- Links a mast's inner stage to the guide rollers and lifting ropes behind it.
- Datum: stage's flat back y = 0, rearward positive; middle x = 0; lowest roller axis z = 0.
- Stage: M6 threads at x = ±66, z = −5, 135, 280 and 420.
- Rollers: M10 studs, seats at x = ±118 facing outward; shims of 0.2 to 1.8 mm under each roller set the side play. Fixed ones at y = 94.5, z = 0 and y = 93.5, z = 420; eccentric ones at y = 93.5, z = 46 and y = 94.5, z = 374.
- Rope bar: 20 square, across the part at y = 159, z = 100, held by an M8 screw at each end; 920 N upward.
- Room: x = ±122, and y up to 173.
- Load: 924 N sideways at the upper rollers.
- 200 a year; splashes.

The stage's back, two rows of rollers and a rope bar are three sides of a box, so one folded channel serves them all. A single sheet also keeps the roller seats of each side in line without machining; the shims make up the folds' error in the width between the sides.

It is 6 mm 5052, 236 mm wide outside, 171 deep and 475 tall. The outside faces are the roller seats. The depth stops 2 mm short of the room behind, and the bends have an inside radius of 9 mm.

Thickness comes from the side load. At 88 mm from the back wall it makes 81,300 N mm; with 110 mm of the side working, 81,300 / 660 = 123 MPa, under the alloy's yield of about 190.

Metal between the loaded spots is cut away: three 100 mm holes in the back and an 80 × 260 mm slot in each side. Roller holes are 10.2 mm, close on their studs.

The part in FreeCAD (millimetres):

```python
"""Slider. The brief's datum lies at y = 228, z = 300 here; x is the same."""

import FreeCAD as App
import Part
from FreeCAD import Vector

REAR = Vector(0, 1, 0)
SIDES = (-1, 1)
CLEAR = {3: 3.4, 4: 4.5, 5: 5.5, 6: 6.6, 8: 9, 10: 11}  # ISO 273 medium
MAST_X = 172
COVER_T = 1
WEB_T = 4
ROLLER_REACH = 22.5
TRACK_PLAY = 0.5
ROLLER_OFF = TRACK_PLAY - 0.02
ROLLER_PAIR = 46
MAST_WEB = MAST_X - COVER_T - WEB_T
DRUM_Y = 512
DRUM_D = 90
ROPE_Y = DRUM_Y - DRUM_D / 2  # the drums' front, where the ropes hang plumb
MID_X = MAST_WEB - ROLLER_REACH
MID_T = 4
MID_TRACK_Y = 322
MID_WEB = MID_X - MID_T
SHEAVE_R = 40
SHEAVE_Y = ROPE_Y - SHEAVE_R
COL_Y = (79, 228)
COL_ROLLERS = (300, 720)
SLIDER_X, SLIDER_T, SLIDER_Y, SLIDER_Z = MID_WEB - ROLLER_REACH, 6, 399, (270, 745)
SLIDER_SCREWS = [(s * 66, z) for s in SIDES for z in (295, 435, 580, 720)]
TIE_BAR_Y = SHEAVE_Y - SHEAVE_R
TIE_BAR_Z = 400


def block(x, y, z, r):
    """A box from -x to x, with its two upright edges at the low y rounded."""
    box = Part.makeBox(2 * x, y[1] - y[0], z[1] - z[0], Vector(-x, y[0], z[0]))
    edges = [e for e in box.Edges
             if abs(e.CenterOfMass.y - y[0]) < 1e-3 and abs(abs(e.CenterOfMass.x) - x) < 1e-3]
    return box.makeFillet(r, edges)


def holes(points, way, d, depth):
    return [Part.makeCylinder(d / 2, depth, Vector(*p), way) for p in points]


def slot(a, b, way, width, depth):
    """A slot with round ends between two centres."""
    a, b = Vector(*a), Vector(*b)
    along = (b - a).normalize() * (width / 2)
    side = way.cross(along)
    wire = Part.Wire([
        Part.LineSegment(a - side, b - side).toShape(),
        Part.Arc(b - side, b + along, b + side).toShape(),
        Part.LineSegment(b + side, a + side).toShape(),
        Part.Arc(a + side, a - along, a - side).toShape(),
    ])
    return Part.Face(wire).extrude(way * depth)


def on_y(points, y):
    return [(x, y, z) for x, z in points]


def on_x(points, x):
    return [(x, y, z) for y, z in points]


def roller_spots(y, heights):
    """(y, z) of a stage's fixed rollers, which lie on the flanks that the head's weight presses them to, and of the eccentric ones beside them."""
    low, high = heights
    return [(y + ROLLER_OFF, low), (y - ROLLER_OFF, high)], [(y - ROLLER_OFF, low + ROLLER_PAIR), (y + ROLLER_OFF, high - ROLLER_PAIR)]


# Folded channel, open to the rear
bend_r = 1.5 * SLIDER_T
outer = block(SLIDER_X, (COL_Y[1], SLIDER_Y), SLIDER_Z, bend_r + SLIDER_T)
inner = block(SLIDER_X - SLIDER_T, (COL_Y[1] + SLIDER_T, SLIDER_Y + 10), (SLIDER_Z[0] - 10, SLIDER_Z[1] + 10), bend_r)
slider = outer.cut(inner)

cuts = holes(on_y(SLIDER_SCREWS, COL_Y[1]), REAR, CLEAR[6], SLIDER_T)
cuts += holes([(0, COL_Y[1], z) for z in (365, 508, 650)], REAR, 100, SLIDER_T)
for s in SIDES:
    inward = Vector(-s, 0, 0)
    cuts += holes(on_x(sum(roller_spots(MID_TRACK_Y, COL_ROLLERS), []), s * SLIDER_X), inward, 10.2, SLIDER_T)
    cuts += holes([(s * SLIDER_X, TIE_BAR_Y, TIE_BAR_Z)], inward, CLEAR[8], SLIDER_T)
    cuts.append(slot((s * SLIDER_X, MID_TRACK_Y - 5, 430), (s * SLIDER_X, MID_TRACK_Y - 5, 610), inward, 80, SLIDER_T))

result = slider.cut(cuts).removeSplitter()
Part.show(result)
```
